This is the last gear and output shaft of a steering micro servo, 200,000 a year, turning 90 degrees each way with 0.045 N m steady and 0.135 N m at stall. Heights are from the thrust face below it, +y being the neutral direction: a 7-tooth pinion (module 0.4, 25 degrees, shift +0.25, tip 3.74 mm) drives it at 23:7 from 6.0 mm away on the −y side, from −0.25 to 4.05 mm; a 1.4 mm steel sensor shaft, to be turned without slip, reaches 3.85 mm, its top 2.2 mm flatted to 1.1 mm on +y; and a collar, 5.25 mm bore and 6.6 mm outside, runs from 4.15 to 5.9 mm. Fixed ribs beside the collar hang from a roof at 4.9 mm to 4.15 mm, near edges 110.7 degrees either side of +y, and must stop it at 95 degrees within a 5.0 mm radius, while above 5.9 mm it carries a horn with a 4.8 mm, 40-tooth spline 3.4 mm deep and a 2 mm thread-forming screw.

One acetal moulding does it all: wheel, journal, stop and spline. Teeth, journal and spline lie in the same mould half, so they run true to each other.

The wheel has 23 teeth and a 3.9 mm face. At stall it carries 0.135 / 0.0046 m = 29 N; with a form factor of about 0.42 that is 45 MPa, against a yield of about 65.

The pinion never reaches the teeth round +y, so a lug fills two gaps there. It is 31.3 degrees wide: half of that plus 95 makes the 110.7 degrees to the ribs, which it overlaps by 0.6 mm in height.

The journal is 5.19 mm, for 0.06 mm of play. A 6.2 mm shoulder just under the collar keeps the gear from lifting.

The socket is 0.04 mm tight on the sensor shaft. Its round mouth takes the bending and the flat above it drives. A ring pocket 2.7 mm deep hollows the thick wheel between hub and rim. The horn screw's hole, 1.7 × 4.5 mm, ends 0.95 mm above the socket.

CAD program (CadQuery, mm):

```python
"""Output gear. Origin: the middle of its underside, 0.05 mm above the thrust face."""

import cadquery as cq
from math import acos, cos, pi, radians, sin, sqrt, tan

BOTTOM_H, MIDDLE_H, TOP_H, TOWER_H = 4.3, 11.9, 7.3, 4.1
EDGE_R = 0.2
PLAY = 0.05  # between faces that locate each other
LEAD_IN, SMALL_LEAD_IN, INSIDE_R = 0.3, 0.15, 0.3
ROOF_T, COLLAR_D = 1.0, 6.6  # a collar under the roof lengthens the output bearing
DECK_Z = BOTTOM_H + MIDDLE_H
FLAT_Z = DECK_Z + TOP_H
TOWER_Z = FLAT_Z + TOWER_H
ROOF_Z = TOWER_Z - ROOF_T
MESH_4 = (0.4, 7, 23, 0.25, 3.74, 9.76, 25, 0.01)
TIP_CLEARANCE, ROOT_FILLET = 0.06, 0.38  # in mm, and in modules
FACE_1, FACE_2, FACE_3, FACE_4 = 1.0, 1.2, 2.2, 3.9  # widths of the wheels
WHEEL_GAP = 0.3
END_PLAY = 0.05
OUTPUT_PLAY = 0.1
WEB_T = 1.2
GATES = 3
OUTPUT_GATE_RING_R = 3.4
GATE_RECESS_D = 0.9
GATE_RECESS_DEPTH = 0.2
PIN_BOSS_H = 0.2
GEAR_1_Z = DECK_Z + PIN_BOSS_H + END_PLAY
GEAR_2_Z = GEAR_1_Z + FACE_1 + WHEEL_GAP
GEAR_3_Z = GEAR_2_Z + FACE_2 + WHEEL_GAP
OUTPUT_Z = GEAR_3_Z + FACE_3 + WHEEL_GAP
PIN_SEAT_Z = OUTPUT_Z + FACE_4 + 0.2
SPLINE_D, SPLINE_ROOT_D, SPLINE_TEETH, SPLINE_H = 4.8, 4.56, 40, 3.4
BEARING_D, BEARING_PLAY = 5.25, 0.06
JOURNAL_D = BEARING_D - BEARING_PLAY
HORN_HOLE_D, HORN_HOLE_DEPTH = 1.7, 4.5
SHOULDER_D = 6.2  # bears under the tower's collar
LUG_ANGLE = 2 * 360 / MESH_4[2]
LUG_TEETH = 3  # joined under the stop lug
OUTPUT_HUB_D, OUTPUT_RIM_D = 3.2, 5.4
SOCKET_TIGHT = 0.04  # on the sensor's shaft, all round and on the flat
POT_SHAFT_D, POT_FLAT, POT_FLAT_L, POT_GRIP = 1.4, 1.1, 2.2, 3.8


def polar(r, angle):
    return r * cos(angle), r * sin(angle)


def sector(inner, outer, middle, width):
    """Part of a ring; its middle is measured from +y."""
    angles = [radians(90 + middle + k * width / 2) for k in (-1, 0, 1)]
    inside = [polar(inner, a) for a in angles]
    outside = [polar(outer, a) for a in angles]
    return (
        cq.Workplane()
        .moveTo(*outside[0])
        .threePointArc(outside[1], outside[2])
        .lineTo(*inside[2])
        .threePointArc(inside[1], inside[0])
        .close()
    )


def involute_gear(module, teeth, shift, tip_d, root_r, pressure_angle, thinning, first_tooth, joined=1):
    """Outline of a spur gear; one arc rounds each root from flank to flank.

    The first teeth, as many as joined says, form a single wide one.
    """
    alpha = radians(pressure_angle)
    pitch_r, tip_r = module * teeth / 2, tip_d / 2
    base_r = pitch_r * cos(alpha)
    thickness = module * (pi / 2 + 2 * shift * tan(alpha)) - thinning

    def half_angle(r):
        pressure = acos(min(base_r / r, 1))
        return thickness / (2 * pitch_r) + tan(alpha) - alpha - tan(pressure) + pressure

    foot_r, pitch = max(base_r, root_r + ROOT_FILLET * module), 2 * pi / teeth
    radii = [foot_r + (tip_r - foot_r) * k for k in (0, 0.1, 0.3, 0.6, 1)]
    outline = cq.Workplane().moveTo(*polar(foot_r, radians(first_tooth) - half_angle(foot_r)))
    for first, last in [(0, joined - 1)] + [(k, k) for k in range(joined, teeth)]:
        start, end = [radians(first_tooth) + k * pitch for k in (first, last)]
        rising = [polar(r, start - half_angle(r)) for r in radii]
        falling = [polar(r, end + half_angle(r)) for r in radii]
        outline = (
            outline.spline(rising[1:], includeCurrent=True)
            .threePointArc(polar(tip_r, (start + end) / 2), falling[-1])
            .spline(falling[-2::-1], includeCurrent=True)
            .threePointArc(polar(root_r, end + pitch / 2), polar(foot_r, end + pitch - half_angle(foot_r)))
        )
    return outline.close()


def root_radius(mesh, mate_tip_d):
    module, pinion_teeth, wheel_teeth = mesh[:3]
    return module * (pinion_teeth + wheel_teeth) / 2 - TIP_CLEARANCE - mate_tip_d / 2


def wheel_outline(mesh, toward):
    """One gap points toward the pinion, the joined teeth away from it."""
    module, _, teeth, shift, pinion_tip_d, tip_d, angle, thinning = mesh
    first_tooth = toward + 180 - LUG_ANGLE / 2
    return involute_gear(module, teeth, -shift, tip_d, root_radius(mesh, pinion_tip_d), angle, thinning, first_tooth, LUG_TEETH)


def gate_places(ring_r):
    """A ring of gates on a gear's underside, the first toward +y."""
    return [polar(ring_r, pi / 2 + k * 2 * pi / GATES) for k in range(GATES)]


def gate_recesses(ring_r):
    recess = cq.Solid.makeCone(GATE_RECESS_D / 2, GATE_RECESS_D / 2 - PLAY, GATE_RECESS_DEPTH)
    return cq.Workplane().pushPoints(gate_places(ring_r)).eachpoint(lambda place: recess.moved(place))


def flatted_round(d, across_flat):
    r, y = d / 2, across_flat - d / 2
    x = sqrt(r**2 - y**2)
    return cq.Workplane().moveTo(-x, y).threePointArc((0, -r), (x, y)).close()


shoulder, tower = PIN_SEAT_Z - OUTPUT_PLAY - OUTPUT_Z, TOWER_Z - OUTPUT_Z
top, pocket, step = tower + SPLINE_H, FACE_4 - WEB_T, pi / SPLINE_TEETH

mean_r = (SPLINE_D + SPLINE_ROOT_D) / 4
spline = cq.Workplane().moveTo(*polar(mean_r, -0.5 * step))
for k in range(2 * SPLINE_TEETH):  # a round crest and a round root in turn
    r = (SPLINE_ROOT_D if k % 2 else SPLINE_D) / 2
    spline = spline.threePointArc(polar(r, k * step), polar(mean_r, (k + 0.5) * step))
gear = spline.close().extrude(top)

# lead-in for the horn
lead_in = (
    cq.Workplane("XZ")
    .polyline([(SPLINE_D / 2 - EDGE_R, top), (SPLINE_D / 2 + EDGE_R, top - 2 * EDGE_R), (SPLINE_D / 2 + EDGE_R, top)])
    .close()
    .revolve(360, (0, 0, 0), (0, 1, 0))
)
gear = gear.cut(lead_in).union(cq.Workplane().circle(JOURNAL_D / 2).extrude(tower))

# wheel, thrust shoulder and stop lug
lug_top = ROOF_Z - OUTPUT_PLAY - END_PLAY - OUTPUT_Z
around_lug = (
    cq.Workplane(origin=(0, 0, FACE_4))
    .circle(MESH_4[5] / 2 + 1)
    .extrude(lug_top)
    .cut(sector(COLLAR_D / 2 + 2 * PLAY, MESH_4[5] / 2 + 2, 0, LUG_ANGLE).extrude(2 * lug_top))
)
wheel = wheel_outline(MESH_4, -90).extrude(lug_top).cut(around_lug)
gear = gear.union(wheel).union(cq.Workplane().circle(SHOULDER_D / 2).extrude(shoulder))

draft = pocket * tan(radians(2))
ring_pocket = (
    cq.Workplane("XZ")
    .polyline([
        (OUTPUT_HUB_D / 2, 0),
        (OUTPUT_RIM_D / 2, 0),
        (OUTPUT_RIM_D / 2 - draft, pocket),
        (OUTPUT_HUB_D / 2 + draft, pocket),
    ])
    .close()
    .revolve(360, (0, 0, 0), (0, 1, 0))
    .faces(">Z")
    .edges()
    .fillet(INSIDE_R)
)
gear = gear.cut(ring_pocket).cut(gate_recesses(OUTPUT_GATE_RING_R))

# socket, pressed on the sensor's shaft: the round part takes the bending, the flat above it drives
socket_d = POT_SHAFT_D - SOCKET_TIGHT
gear = (
    gear.cut(cq.Workplane().circle(socket_d / 2).extrude(POT_GRIP - POT_FLAT_L + 2 * PLAY))
    .cut(flatted_round(socket_d, POT_FLAT - SOCKET_TIGHT).extrude(POT_GRIP))
    .cut(cq.Workplane(obj=cq.Solid.makeCone(socket_d / 2 + 2 * PLAY, socket_d / 2, LEAD_IN)))
)

result = (
    gear.faces(">Z")
    .workplane(origin=(0, 0, top))
    .cskHole(HORN_HOLE_D, HORN_HOLE_D + 2 * SMALL_LEAD_IN, 90, HORN_HOLE_DEPTH)
)
```
